- Takes a servo motor's torque to the large gear that, through a reducer, turns a robot on its base.
- Datum: the motor's mounting face; distances run along its shaft.
- Shaft: 19 across, from a shoulder at 6 to its end at 45, with a 6 x 6 x 28 key and an M6 thread in the end.
- Mating gear: 104 teeth, module 1.5, 20°, straight, from 31 to 49. Shafts 99 mm apart.
- Pocket round the pinion: 49 across, floor at 50.5, open toward the gear. A well in the floor leaves room for an end screw and washer.
- Torque 4.9 N·m steady, 15 N·m peak, both ways; up to 4700 rpm, in grease.
- Low play matters, since it shows at the arm's tip.
- 600 a year.

Shafts 99 mm apart at module 1.5 need 132 teeth together, so the pinion has 28. Its pitch circle is 42 across, and 15 N·m puts 15 / 0.021 = 710 N on a tooth.

Bending is mild at about 75 MPa. The flanks see roughly 520 MPa of contact pressure, close to what soft steel stands for long. Hence 16MnCr5, hobbed and case-hardened, with the bore ground afterwards so that the teeth run true.

The teeth are 20 wide against the gear's 18, so the gear may sit up to 2 nearer the motor. Behind them a hub of 32 runs back to the shaft's shoulder. It is smaller than the tooth roots (38.25), so the hob runs out freely.

The whole piece is 43 long and ends 4 past the shaft. A washer under the end screw therefore presses on the pinion and not on the shaft. The keyway runs right through and leaves over 6 mm below the tooth roots. Teeth are thinned by 0.08 mm for running play.

CAD program (build123d, mm):

```python
"""J1 pinion. z = 0 is its toothed end, 49 from the motor's mounting face; z runs back toward the motor."""

import math
from typing import NamedTuple
from build123d import *

LEAD_IN = 0.5
WAYS = {"+X": ((1, 0, 0), (0, 1, 0)), "-X": ((-1, 0, 0), (0, -1, 0)), "+Y": ((0, 1, 0), (-1, 0, 0)),
        "-Y": ((0, -1, 0), (1, 0, 0)), "+Z": ((0, 0, 1), (1, 0, 0)), "-Z": ((0, 0, -1), (1, 0, 0))}


def facing(way, x=0, y=0, z=0):
    """The plane through a point that looks along +X, -Y and so on."""
    return Plane((x, y, z), z_dir=WAYS[way][0], x_dir=WAYS[way][1])


def polar(r, angle):
    return r * math.cos(math.radians(angle)), r * math.sin(math.radians(angle))


def outline(*corners):
    """A polygon; a third number rounds that corner."""
    with BuildSketch() as sketch:
        with BuildLine():
            Polyline([c[:2] for c in corners], close=True)
        make_face()
        for corner in corners:
            if len(corner) > 2 and corner[2]:
                fillet(sketch.vertices().sort_by_distance((*corner[:2], 0))[0], corner[2])
    face = sketch.face()
    return face if face.normal_at().Z > 0 else -face


def box_outline(x0, x1, y0, y1, r):
    return outline((x0, y0, r), (x1, y0, r), (x1, y1, r), (x0, y1, r))


def spun(profile, on=Plane.XY):
    """A solid of revolution about a plane's normal, from corners (radius, height)."""
    with BuildPart() as part:
        revolve(Plane.XZ * outline(*profile), Axis.Z)
    return part.solid().transform_shape(on.reverse_transform)


def prism(sketch, on, height, draft=0, edge=0):
    """A sketch raised from a plane, with draft and a rounded top edge."""
    with BuildPart() as part:
        extrude(on * sketch, height, taper=draft)
        if edge:
            fillet(part.faces().sort_by(Axis(on.origin, on.z_dir))[-1].edges(), edge)
    return part.solid()


def cut(*solids):
    add(list(solids), mode=Mode.SUBTRACT)


class Servo(NamedTuple):
    frame: float
    pilot: float
    pilot_height: float
    bolt_circle: float
    screw: int
    flange: float
    shaft: float
    shaft_length: float
    key: float
    key_length: float
    end_screw: int
    stator: float
    brake: float
    encoder: float
    cap: float
    plug: float
    seal: float = 0  # the outside of its shaft's oil seal, if it faces grease

    @property
    def keyway_top(self):
        """From the axis to the roof of a hub's keyway, DIN 6885."""
        return self.shaft / 2 + 0.4 * self.key + 0.4


SERVO_100 = Servo(100, 95, 5, 115, 6, 10, 19, 45, 6, 28, 6, 120, 42, 18, 86, 24, 40)  # the pinion's motor, of the 100 frame
MODULE = 1.5
PINION_TEETH = 28
BACKLASH = 0.08
PINION_WIDTH, PINION_HUB, PINION_LENGTH = 20, 32, 43


def eased(*profile):
    """A turned profile; a third number chamfers that corner."""
    out = []
    for k, (r, z, *size) in enumerate(profile):
        for other in (profile[k - 1], profile[(k + 1) % len(profile)]) if size else ():
            share = size[0] / math.dist(other[:2], (r, z))
            out.append((r + (other[0] - r) * share, z + (other[1] - z) * share))
        out += [] if size else [(r, z)]
    return out


def keyway(servo):
    """A hub's keyway, DIN 6885, on +x."""
    return box_outline(0, servo.keyway_top, -servo.key / 2, servo.key / 2, 0)


def flank(teeth, module):
    """An involute tooth of 20 degrees, from root to tip: radius and half its angle."""
    pitch_r = module * teeth / 2
    base, tip, root = pitch_r * math.cos(math.radians(20)), pitch_r + module, pitch_r - 1.25 * module
    involute = lambda r: math.sqrt(max(r * r / base ** 2 - 1, 0)) - math.acos(min(base / r, 1))
    return [(r, math.degrees((math.pi * module / 2 - BACKLASH) / (2 * pitch_r) + involute(pitch_r) - involute(r)))
            for r in (root + (tip - root) * k / 5 for k in range(6))]


def gear_outline(teeth, tooth=None):
    """The first tooth lies on +x."""
    tooth, edges = tooth or flank(teeth, MODULE), []
    (root, root_half), (tip, _) = tooth[0], tooth[-1]
    for k in range(teeth):
        at = 360 * k / teeth
        rising, falling = [polar(r, at - half) for r, half in tooth], [polar(r, at + half) for r, half in reversed(tooth)]
        edges += [Edge.make_spline(rising), Edge.make_three_point_arc(rising[-1], polar(tip, at), falling[0]), Edge.make_spline(falling),
                  Edge.make_three_point_arc(falling[-1], polar(root, at + 180 / teeth), polar(root, at + 360 / teeth - root_half))]
    return Face(Wire(edges))


PINION_PROFILE = eased(
    (SERVO_100.shaft / 2, 0, LEAD_IN), (MODULE * (PINION_TEETH / 2 + 1), 0), (MODULE * (PINION_TEETH / 2 + 1), PINION_WIDTH),
    (PINION_HUB / 2, PINION_WIDTH), (PINION_HUB / 2, PINION_LENGTH, 1), (SERVO_100.shaft / 2, PINION_LENGTH, LEAD_IN))

with BuildPart() as part:
    add(spun([(r + 1 if r > 20 else r, z) for r, z in PINION_PROFILE]))
    add(prism(gear_outline(PINION_TEETH), facing("+Z", z=-1), 50), mode=Mode.INTERSECT)
    cut(prism(keyway(SERVO_100), Plane.XY, PINION_LENGTH))

result = part.part
```
